A spring balancer swings between two supports on the deck of a robot's frame. This is the right-hand support.

Measure x forward from the swing axis, z up from the deck, and y outward from the balancer's middle plane. The axis lies at z = 253. The balancer's Ø60 trunnion carries a ball bearing 60 × 110 × 22 from y = 182 to 204; a Ø100 rubber cap, 9 thick, must close the bore outside it. The deck has M16 threads at x = 87, 137, 187 and 237, and Ø10 dowels at x = 112 and 212, all at y = 151. It ends at y = 252.

The balancer's body is Ø336 and tilts from −6° to +30°. It pulls this bearing forward and up to 30° upward with at most 18.5 kN, on every working stroke. The ear also offers threads for attachments: four M12, 18 deep, on bosses on its outer face at (x, z) = (26, 177), (77, 175), (53, 117) and (104, 117), and one M8, 10 deep, on top. Splash and rinse water reach it. 1,500 a year.

The bearing stands 253 mm high and behind the deck's threads, so the piece is a leaning ear on a foot. Ductile iron takes the repeated pull, and sand casting gives ear, web and foot in one piece.

At full pull the tipping moment about the screw group is 16 kN × 0.253 m + 9.25 kN × 0.162 m = 5.55 kNm. That puts about 36 kN on the rearmost M16. The bearing's middle also stands 42 mm outside the row of screws, so the upward pull tips the foot about its inner edge, 23 mm from the row: 9.25 kN × 42 / 23 = 17 kN more, or about 4 kN a screw. The rearmost M16 then takes about 40 kN, half of the 80 kN or so with which a tightened M16 of class 8.8 clamps. The foot is 30 mm thick, and the screw heads get milled spot faces for hardened washers.

The ear is 68 mm thick at the bearing. Below it, a pocket from the inner side leaves a 36 mm web with a rim round it, which saves iron where the full thickness is not needed.

The bearing's Ø110 seat is bored from inside and stops at a shoulder; the cap has its own Ø100 seat from outside. One dowel gets a reamed hole, the other a slot along their line, so small errors in their spacing do no harm.

The model, in build123d:

```python
"""Right cradle.

X forward, Y to the left, Z up, from the origin of the robot's frame: the swing axis lies at x = -349, z = 638, the deck at z = 385
and the balancer's middle plane at y = -194. Outward is -Y.
"""

import math
from functools import cache
from typing import NamedTuple
from build123d import *

CENTRE = (0, 0)
G_HALF, G_QUARTER = 20.955, 13.157  # ISO 228 G1/2 and G1/4
PITCH = {3: 0.5, 4: 0.7, 5: 0.8, 6: 1, 8: 1.25, 10: 1.5, 12: 1.75, 16: 2, 20: 2.5, 24: 3, G_HALF: 1.814, G_QUARTER: 1.337}
CLEARANCE = {3: 3.4, 4: 4.5, 5: 5.5, 6: 6.6, 8: 9, 10: 11, 12: 13.5, 16: 17.5, 20: 22, 24: 30}  # ISO 273, but wider for M24
HEAD = {3: (5.5, 2.5), 4: (7, 3), 5: (8.5, 4), 6: (10, 5), 8: (13, 6), 10: (16, 8), 12: (18, 10), 16: (24, 14), 24: (36, 19)}  # ISO 4762: head, key
CLINCH = {4: (5.4, 7.9, 2), 5: (6.4, 8.7, 2), 6: (8.7, 11, 4)}  # self-clinching nuts: shank, body, height
WASHER, SPOT_FACE = {12: (13, 21, 2), 16: (17, 27, 3), 24: (25, 44, 4)}, 2  # hardened washers; the depth of their seats in a cast face
LEAD_IN = 0.8
DRILL_POINT = 118
CRADLE_DOWEL = (10, 40)
SLOT_TRAVEL = 2
KEY = (10, 8)
WAYS = {"X": Vector(1, 0, 0), "Y": Vector(0, 1, 0), "Z": Vector(0, 0, 1)}


def sign(way):
    return -1 if way[0] == "-" else 1


def spot(way, level, at=CENTRE):
    u, v = at[:2]
    return Vector({"X": (level, u, v), "Y": (u, level, v), "Z": (u, v, level)}[way[-1]])


def facing(way, level, at=CENTRE):
    """The plane at that level and place whose normal points that way."""
    return Plane(spot(way, level, at), WAYS["Y" if way[-1] == "X" else "X"], WAYS[way[-1]] * sign(way))


def across(axis, level):
    """The sketch plane whose coordinates are (u, v)."""
    return facing("-Y" if axis == "Y" else axis, level)


def polar(r, angle, centre=CENTRE):
    return centre[0] + r * math.cos(math.radians(angle)), centre[1] + r * math.sin(math.radians(angle))


def ring(r, count, first=0, centre=CENTRE):
    return [polar(r, first + 360 * k / count, centre) for k in range(count)]


def swung(corners, angle, centre=CENTRE):
    return [(*polar(v, angle + 90, polar(u, angle, centre)), *rest) for u, v, *rest in corners]


def oblong(u0, u1, v0, v1, r=0):
    return [(u0, v0, r), (u1, v0, r), (u1, v1, r), (u0, v1, r)]


def tangent(a, b):
    """The way that the straight from circle a to circle b faces; a circle is (u, v, r)."""
    return math.degrees(math.atan2(b[1] - a[1], b[0] - a[0]) - math.acos((a[2] - b[2]) / math.dist(a[:2], b[:2])))


class Holes(NamedTuple):
    """Like holes in the face at that level, which looks that way. A tapped blind hole is drilled three pitches past its thread."""
    way: str
    level: float
    spots: list
    d: float
    depth: float
    kind: str = "plain"  # plain, flat (bottomed), pointed (by the drill), reamed, tapped, blind (and tapped), or dowel (blind and reamed)

    @property
    def from_behind(self):
        return self._replace(way=("+" if sign(self.way) < 0 else "-") + self.way[-1], level=self.level - sign(self.way) * self.depth)


class Seat(NamedTuple):
    """A bored H7 seat with a lead-in, in the face at that level."""
    way: str
    level: float
    at: tuple
    d: float
    depth: float


class Slot(NamedTuple):
    """An H7 slot, d wide, in the face at that level; ends are the centres of its round ends."""
    way: str
    level: float
    ends: list
    d: float
    depth: float

    def outline(self, inset=0):
        return wrap([(*at, self.d / 2) for at in self.ends], inset)


def hole_and_slot(holes):
    """What a piece has for two dowels: a reamed hole that places it, and a slot along their line that only keeps it from turning."""
    (first, second), run_out = holes.spots, 1 if holes.kind == "reamed" else 0
    line = math.degrees(math.atan2(second[1] - first[1], second[0] - first[0]))
    return holes._replace(spots=[first]), Slot(holes.way, holes.level, ring(SLOT_TRAVEL, 2, line, second), holes.d, holes.depth + run_out)


class Screws(NamedTuple):
    """Like screws whose heads bear at that level and look that way; grip is what they clamp, their washer included."""
    way: str
    level: float
    spots: list
    d: int
    length: int
    grip: float
    washer: float = 0

    def on_washers(self, sunk=SPOT_FACE):
        """The same screws on hardened washers, whose seats are sunk so far into the face."""
        rise = WASHER[self.d][2] - sunk
        return self._replace(level=self.level + sign(self.way) * rise, grip=self.grip + rise, washer=WASHER[self.d][2])

    def through(self):
        return Holes(self.way, self.level - sign(self.way) * self.washer, self.spots, CLEARANCE[self.d], self.grip - self.washer)

    def spot_faces(self):
        return Holes(self.way, self.through().level + sign(self.way) * SPOT_FACE, self.spots, WASHER[self.d][1] + 3, SPOT_FACE, "flat")

    def washers(self, link):
        return [link * facing(*self.through()[:2], at).location * make_ring(*WASHER[self.d]) for at in self.spots]

    def tapped(self, wall=0):
        return Holes(self.way, self.level - sign(self.way) * self.grip, self.spots, self.d, wall or math.ceil(self.length - self.grip + 2 * PITCH[self.d]), "tapped" if wall else "blind")

    def clinched(self, sheet):
        return Holes(self.way, self.level - sign(self.way) * self.grip, self.spots, CLINCH[self.d][0], sheet).from_behind

    def on(self, link):
        return [link * facing(self.way, self.level, at).location * make_screw(self.d, self.length) for at in self.spots]

    def nuts(self, link, sheet):
        return [link * facing(*self.clinched(sheet)[:2], at).location * make_clinch_nut(self.d) for at in self.spots]


DECK_Z = 385
CRADLE_FOOT = 30
RIGHT_CRADLE_SCREWS = Screws("+Z", DECK_Z + CRADLE_FOOT, [(-262 + 50 * k, -345) for k in range(4)], 16, 50, CRADLE_FOOT).on_washers()
LEFT_DOWELS, RIGHT_DOWELS = (Holes("-Z", DECK_Z, spots, CRADLE_DOWEL[0], CRADLE_FOOT, "reamed") for spots in ([(-393, 63), (-274, 66)], [(-237, -345), (-137, -345)]))
(LEFT_DOWEL, LEFT_SLOT), (RIGHT_DOWEL, RIGHT_SLOT) = hole_and_slot(LEFT_DOWELS), hole_and_slot(RIGHT_DOWELS)
PIVOT = (-349, 638)
BALANCER_Y = -194
TRUNNION_Y = (182, 204)
EAR_T = 68
EAR_R = 68
RIGHT_EAR = [(*PIVOT, EAR_R), (-235, 420, 45), (-180, 430, 45)]
EAR_WALL = 36
CRADLE_BOSSES = [(-323, 562), (-272, 560), (-296, 502), (-245, 502)]
CRADLE_BEARING = (60, 110, 22)
CAP_D = 100
PRESSURE_ANGLE = 25


def outline(corners):
    """A flat face through corners, each rounded by its radius."""
    points, edges, ends = [Vector(c[0], c[1]) for c in corners], [], []
    for k, corner in enumerate(corners):
        here, r = points[k], corner[2] if len(corner) > 2 else 0
        back, on = (points[k - 1] - here).normalized(), (points[(k + 1) % len(points)] - here).normalized()
        half = math.radians(back.get_angle(on)) / 2
        ends.append((here + back * (r / math.tan(half)), here + (back + on).normalized() * (r / math.sin(half) - r), here + on * (r / math.tan(half))) if r else (here,))
    for k, corner in enumerate(ends):
        edges += [Edge.make_three_point_arc(*corner)] if len(corner) > 1 else []
        following = ends[(k + 1) % len(ends)][0]
        edges += [Edge.make_line(corner[-1], following)] if (following - corner[-1]).length > 1e-6 else []
    return Face(Wire(edges))


def wrap(circles, inset=0):
    """The face inside a band laid anticlockwise round circles (u, v, r), drawn in by inset."""
    pairs = list(zip(circles, circles[1:] + circles[:1]))
    normals = [tangent(a, b) for a, b in pairs]
    edges = []
    for k, (a, b) in enumerate(pairs):
        sweep_angle = (normals[k] - normals[k - 1]) % 360
        edges.append(Edge.make_three_point_arc(*(polar(a[2] - inset, normals[k - 1] + sweep_angle * f, a) for f in (0, 0.5, 1))))
        edges.append(Edge.make_line(polar(a[2] - inset, normals[k], a), polar(b[2] - inset, normals[k], b)))
    return Face(Wire(edges))


def disc(d, at=CENTRE):
    return Face(Wire.make_circle(d / 2, Plane(origin=(*at[:2], 0))))


def sketched(shape):
    return shape if isinstance(shape, Face) else outline(shape)


def slab(axis, start, end, *shapes, edge=0, mode=Mode.ADD):
    """Extrudes shapes between two levels, with the rims rounded by edge."""
    solids = [Solid.extrude(across(axis, start) * sketched(shape), WAYS[axis] * (end - start)) for shape in shapes]
    if edge:
        solids = [solid.fillet(edge, [e for e in solid.edges() if abs((e @ 0 - e @ 1).dot(WAYS[axis])) < 1e-6]) for solid in solids]
    add(solids, mode=mode)


def revolved(axis, profile, at=CENTRE):
    plane = facing(axis, 0, at)
    return Solid.revolve(Plane(plane.origin, plane.x_dir, -plane.y_dir) * outline(profile), 360, Axis(plane.origin, plane.z_dir))


def spun(axis, profile, *spots, mode=Mode.ADD):
    """Revolves a profile of (radius, level) about the axis through each place."""
    add([revolved(axis, profile, at) for at in spots or [CENTRE]], mode=mode)


def boss(d, root, top, draft=3):
    """The profile of a round cast boss with draft and a rounded rim."""
    return [(0, root), (d / 2 + abs(top - root) * math.tan(math.radians(draft)), root), (d / 2, top, min(2, abs(top - root) / 2)), (0, top)]


def sleeve(bore, outside, start, end):
    return [(bore / 2, start), (outside / 2, start), (outside / 2, end), (bore / 2, end)]


def lead_of(step):
    """The lead-in of a step, across and along."""
    return (step[3] or (0, 0)) if len(step) > 3 else (LEAD_IN, LEAD_IN)


def stepped(steps, inside=False):
    """A turned contour from steps (diameter, from, to), with a lead-in on every edge that stands out; a fourth value is a lead-in of its own, or 0 for square edges."""
    points, way = [], 1 if inside else -1
    for k, (d, start, end, *_) in enumerate(steps):
        deep, long = lead_of(steps[k])
        first, last = (d and deep and (not 0 <= n < len(steps) or (steps[n][0] - d) * way > 2 * deep) for n in (k - 1, k + 1))
        points += [(d / 2 + way * deep, start), (d / 2, start + long)] if first else [(d / 2, start)]
        points += [(d / 2, end - long), (d / 2 + way * deep, end)] if last else [(d / 2, end)]
    return points


class Turned(NamedTuple):
    """A round piece along Z: the steps of its outside and of its bore."""
    outside: list
    bore: list = []

    @property
    def profile(self):
        return stepped(self.outside) + stepped(self.bore or [(0, self.outside[0][1], self.outside[-1][2])], inside=True)[::-1]


def tap_drill(d):
    return {G_HALF: 19, G_QUARTER: 11.8, 8: 6.8, 12: 10.2}.get(d, d - PITCH[d])


def drill(groups):
    tools = []
    for holes in groups:
        if isinstance(holes, Slot):
            slab(holes.way[-1], holes.level, holes.level - sign(holes.way) * holes.depth, holes.outline(), mode=Mode.SUBTRACT)
            continue
        r, depth = holes.d / 2, holes.depth
        profile = [(0, 0), (r, 0), (r, depth), (0, depth)]
        if holes.kind == "blind":
            core, floor = tap_drill(holes.d) / 2, depth + 3 * PITCH[holes.d]
            profile[3:] = [(core, depth), (core, floor - core / math.tan(math.radians(DRILL_POINT / 2))), (0, floor)]
        elif holes.kind in ("dowel", "pointed"):
            profile[3] = (0, depth + r / math.tan(math.radians(DRILL_POINT / 2)))
        tools += [revolved(holes.way[-1], [(r, holes.level - sign(holes.way) * down) for r, down in profile], at) for at in holes.spots]
    if tools:
        add(tools, mode=Mode.SUBTRACT)


def bore(seats):
    add([revolved(way[-1], [(r, level - sign(way) * down) for r, down in [(0, 0), (d / 2 + LEAD_IN, 0), (d / 2, LEAD_IN), (d / 2, depth), (0, depth)]], at) for way, level, at, d, depth in seats], mode=Mode.SUBTRACT)


def cut_teeth(gear):
    """Involute teeth; a pinion's flank is two arcs, a wheel's one."""
    angle = math.radians(PRESSURE_ANGLE)
    base, root, thickness = gear.pitch_r * math.cos(angle), gear.root_r, gear.module * (math.pi / 2 + 2 * gear.shift * math.tan(angle)) - gear.thinning
    involute = lambda r: math.tan(a := math.acos(min(base / r, 1))) - a
    half = lambda r: math.degrees(thickness / (2 * gear.pitch_r) + involute(gear.pitch_r) - involute(r))
    low, top, pitch = max(base, root), gear.tip_r + 0.1, 360 / gear.teeth
    arcs, edges = [(0, 0.12, 0.3), (0.3, 0.62, 1)] if low > root else [(0, 0.5, 1)], []
    for middle in (gear.phase + k * pitch for k in range(gear.teeth)):
        for side in (-1, 1):
            edges += [Edge.make_three_point_arc(*(polar(r, middle + side * half(r)) for r in (low + (top - low) * share for share in arc))) for arc in arcs]
            edges += [Edge.make_line(polar(root, middle + side * half(root)), polar(low, middle + side * half(low)))] if low > root else []
        edges.append(Edge.make_line(polar(top, middle - half(top)), polar(top, middle + half(top))))
        edges.append(Edge.make_line(polar(root, middle + half(root)), polar(root, middle + pitch - half(root))))
    slab("Z", gear.start, gear.end, Face(Wire.make_circle(top + 1), [Wire(edges)]), mode=Mode.SUBTRACT)


def turned(shape, holes=(), gear=None, keys=None):
    with BuildPart() as part:
        with BuildSketch(Plane.XZ):
            Polygon(*shape.profile, align=None)
        revolve(axis=Axis.Z)
        drill(holes)
        if gear:
            cut_teeth(gear)
        for angle in keys.angles if keys else ():
            if shape.bore:
                slab("Z", gear.start, gear.end, swung(oblong(0, keys.roof, -KEY[0] / 2, KEY[0] / 2), angle), mode=Mode.SUBTRACT)
            else:
                with BuildSketch(Plane.YZ.rotated((0, 0, angle)).offset(keys.floor)):
                    with Locations((0, keys.start + keys.length / 2)):
                        SlotCenterToCenter(keys.length, KEY[0], rotation=90)
                extrude(amount=KEY[1], mode=Mode.SUBTRACT)
    return part.part


def cradle_faces(side):
    return BALANCER_Y + side * TRUNNION_Y[0], BALANCER_Y + side * (TRUNNION_Y[0] + EAR_T)


def cradle_seats(side):
    inner, outer = cradle_faces(side)
    return [Seat("-Y" if side > 0 else "+Y", inner, PIVOT, *CRADLE_BEARING[1:]), Seat("+Y" if side > 0 else "-Y", outer, PIVOT, CAP_D, 10)]


def ear_pocket(circles):
    return (wrap(circles, 14) & outline(oblong(-500, 0, DECK_Z + CRADLE_FOOT + 4, PIVOT[1]))) - disc(2 * EAR_R + 4, PIVOT)


EAR_HOLES = {side: Holes("+Z", PIVOT[1] + EAR_R, [(PIVOT[0], cradle_faces(side)[0] + side * 40)], 8, 10, "blind") for side in (1, -1)}
RIGHT_CRADLE_HOLES = [RIGHT_CRADLE_SCREWS.spot_faces(), RIGHT_CRADLE_SCREWS.through(), RIGHT_SLOT, RIGHT_DOWEL, EAR_HOLES[-1], Holes("-Y", cradle_faces(-1)[1] - 10, CRADLE_BOSSES, 12, 18, "blind")]


@cache
def make_screw(d, length):
    head, key = HEAD[d]
    with BuildPart() as part:
        spun("Z", [(0, -length), (d / 2, -length), (d / 2, 0), (head / 2, 0), (head / 2, 0.9 * d), (head / 2 - 0.1 * d, d), (0, d)])
        slab("Z", 0.45 * d, d, ring(key / math.sqrt(3), 6), mode=Mode.SUBTRACT)
    return part.part


@cache
def make_ring(inside, outside, width):
    """Washers, bushes, inserts, pins and caps."""
    with BuildPart() as part:
        spun("Z", sleeve(inside, outside, 0, width))
    return part.part


@cache
def make_clinch_nut(d):
    shank, body, height = CLINCH[d]
    return turned(Turned([(shank, -0.9, 0, 0), (body, 0, height, 0)], [(d, -0.9, height, 0)]))


holes = RIGHT_CRADLE_HOLES

inner, outer = cradle_faces(-1)
with BuildPart() as part:
    slab("Y", outer, inner, wrap(RIGHT_EAR), edge=8)
    slab("Y", outer + 4, inner - 30, [(-230, 370), (-82, 370), (-82, 428, 12), (-215, 520)], edge=6)
    slab("Y", outer + EAR_WALL, inner, ear_pocket(RIGHT_EAR), mode=Mode.SUBTRACT)
    split(bisect_by=Plane.XY.offset(DECK_Z))
    slab("Z", DECK_Z, DECK_Z + CRADLE_FOOT, oblong(-286, -88, outer + 30, -322, 16))
    spun("Y", boss(30, outer + 4, outer - 10), *CRADLE_BOSSES)
    slab("Y", outer, inner, disc(CAP_D - 8, PIVOT), mode=Mode.SUBTRACT)
    bore(cradle_seats(-1))
    drill(holes)

result = part.part
```
